A cryopump's coldest panels, 153 mm across, need a cold wall around and beneath them. It stops heat from the vessel and carries about 20 W from an inlet baffle down to a refrigerator stage at 80 K. Keep the wall's rim within 20 K of that stage.

Datum: the stage's top face, on the pump's axis.
- Stage: 82 mm across, six tapped M4 holes on 73 mm, 0.2 mm indium foil on top.
- A second stage, 48 mm across, already stands above it; your part is lowered over it.
- Vessel: 262 mm inside, floor at z = -14, inlet plane at z = 174. Stay 4 mm or more off the wall.
- Four baffle brackets are soldered inside, their backs on 249.6 mm, from z = 140 to 164.
- A warm 12 mm purge tube comes up at x = 32, y = 85 to z = 14. Thin sensor leads pass at x = -68, y = 0.
- Melt water must drain.

High vacuum, 70 °C when thawed. We build 300 a year.

Conduction picks the metal. In copper at 80 K (about 500 W/m K) and 1.5 mm thick, 20 W drops about 5 K down the wall and 5 K across the floor, so the rim averages about 10 K above the stage, and a few kelvin more at the brackets. Stainless steel conducts some sixty times worse.

The shape is a cup, 250 mm inside and 166 mm deep, spun from soft OFHC sheet with a 12 mm inside corner. At 300 a year a mandrel is enough. It stands 4.5 mm from the vessel wall, and its rim stays about 6 mm below the inlet plane.

The central hole is 52 mm, so the cup passes the 48 mm stage. Six 4.5 mm holes take the M4 screws. An 18 mm hole leaves 3 mm round the warm purge tube, and a 5 mm hole passes the leads; both let melt water out.

Bright nickel outside reflects the vessel's heat. Black paint inside absorbs stray radiation before it reaches the panels.

CAD program (build123d, mm):

```python
"""Shield. z = 0 is the inside of its floor, 1.7 mm above the stage's top face (foil 0.2, sheet 1.5).

The height in PURGE_TOP counts from the ground under the pump and isn't used here.
"""

from math import cos, radians, sin, tan
from build123d import *

PURGE_TOP = (32, 85, 450)
STATION_1_PCD = 73
SHIELD_SCREWS = 6
SHIELD_ID, SHIELD_T, SHIELD_H, SHIELD_R, SHIELD_HOLE, LEAD_X = 250, 1.5, 166, 12, 52, -68
SHIELD_DRAINS = ((LEAD_X, 0), 5), (PURGE_TOP[:2], 18)  # round the leads and the purge tube
SPIN_R = 4


def make_dish(hole, knee, depth, slope, t, radius=SPIN_R):
    """Spun sheet that opens toward +z; the inside of its flat lies on z = 0."""
    a = radians(slope)
    lip, back = knee + depth / tan(a), knee + t * tan(a / 2)
    with BuildPart() as dish:
        with BuildSketch(Plane.XZ) as section:
            Polygon((hole / 2, -t), (back, -t), (lip + t * sin(a), depth - t * cos(a)), (lip, depth), (knee, 0), (hole / 2, 0), align=None)
            fillet(section.vertices().sort_by_distance((knee, 0, 0))[0], radius)
            fillet(section.vertices().sort_by_distance((back, -t, 0))[0], radius + t)
        revolve(axis=Axis.Z)
    return dish.part


with BuildPart() as shield:
    add(make_dish(SHIELD_HOLE, SHIELD_ID / 2, SHIELD_H, 90, SHIELD_T, SHIELD_R))
    with PolarLocations(STATION_1_PCD / 2, SHIELD_SCREWS):
        Hole(4.5 / 2)
    for at, d in SHIELD_DRAINS:
        with Locations(at):
            Hole(d / 2)

result = shield.part
```
